A soaked filter of 27 kg stands on a cradle hinged at the back. Your part is the hand lever at its front. Upright, it holds the cradle up and locks itself; swung 90° forward, it lowers the cradle and becomes a ramp for the filter.

The datum is the pivot, a 12 mm rod reaching ±120 mm sideways. Washers on the cradle end at ±108.5. With the cradle up, two level tracks lie 70.5 mm below the pivot, and a crossbar stands 28 to 32 mm ahead, its top 62.5 mm below the pivot. The tracks' side walls are at ±126. Lowered, the lever rests on the crossbar. Pins 73 mm behind the raised pivot, with 12 mm free beneath them, must hold its lower ends down.

The pivot carries 420 N when locked. The filter may rest on the lowered lever's tip. Keep hand force under 150 N. 400 a year, in oil.

Locking comes from geometry. Each lower end is a rounded toe centred 22 mm ahead of the pivot, so the load drives it against the crossbar and the lever cannot fall back.

A U gives two arms and a grip in one piece. The arms' inner faces are at ±109 mm, just outside the washers. The grip is 230 mm above the pivot. In the locked position 420 N acts on a 22 mm arm, so unlocking takes 40 N at the grip, plus friction.

The toes have a 6 mm radius, so they slide on the tracks and just fill the 12 mm under the pins.

As a ramp, the lever overhangs the crossbar by 198 mm. With 265 N at the tip, each 4 x 25 mm arm, on edge, sees 63 MPa. S235 carries that.

The blank is laser-cut with its pivot holes and toes, then rolled to 32 mm inside radii, as the U is too deep for the brake. Zinc plating resists coolant.

CAD program (OpenSCAD, mm):

```openscad
// Lift handle. A U about its pivot; the toes stand past centre, against the crossbar.

$fn = 96;

BAR = 4;
HALF = 356;
CROSSBAR_FRONT = 351;
RAIL_TOP = 950;
ROD_D = 12;
ROD_Z = 1020.5;
FRONT_ROD_X = 319;
HANDLE_W = 25;
HANDLE_HALF = 113;
HANDLE_L = 230;
FOOT_R = 6;
ANKLE = 26;
HANDLE_BEND = 8 * BAR;  // rolled, as the U is too deep for the brake
FOOT_AT = [CROSSBAR_FRONT - BAR - FOOT_R - FRONT_ROD_X, RAIL_TOP + FOOT_R - ROD_Z];

toe = FOOT_AT[1] - FOOT_R;
eps = 1;

// A plate that stands on the line y = bottom, with its two top corners rounded.
module arch(half, bottom, top, radius) {
    hull() {
        translate([-half, bottom])
            square([2 * half, top - radius - bottom]);
        for (side = [-1, 1])
            translate([side * (half - radius), top - radius])
                circle(r = radius);
    }
}

// The bent bar, seen along x.
module section() {
    difference() {
        arch(HANDLE_HALF, toe - eps, HANDLE_L, HANDLE_BEND + BAR);
        arch(HANDLE_HALF - BAR, toe - 2 * eps, HANDLE_L - BAR, HANDLE_BEND);
    }
}

// The outline of a leg and its foot, seen along y, with the hole for the rod.
module outline() {
    difference() {
        polygon(concat(
            [
                [HANDLE_W / 2, -ANKLE],
                [HANDLE_W / 2, HANDLE_L + eps],
                [-HANDLE_W / 2, HANDLE_L + eps],
                [-HANDLE_W / 2, -ANKLE]
            ],
            // round the foot, from heel to instep
            [for (angle = [215 : 2.5 : 380]) FOOT_AT + FOOT_R * [cos(angle), sin(angle)]]
        ));
        circle(r = ROD_D / 2 + 0.15);
    }
}

intersection() {
    rotate([90, 0, 90])
        linear_extrude(height = 4 * HANDLE_W, center = true)
            section();
    rotate([90, 0, 0])
        linear_extrude(height = 2 * HALF, center = true)
            outline();
}
```
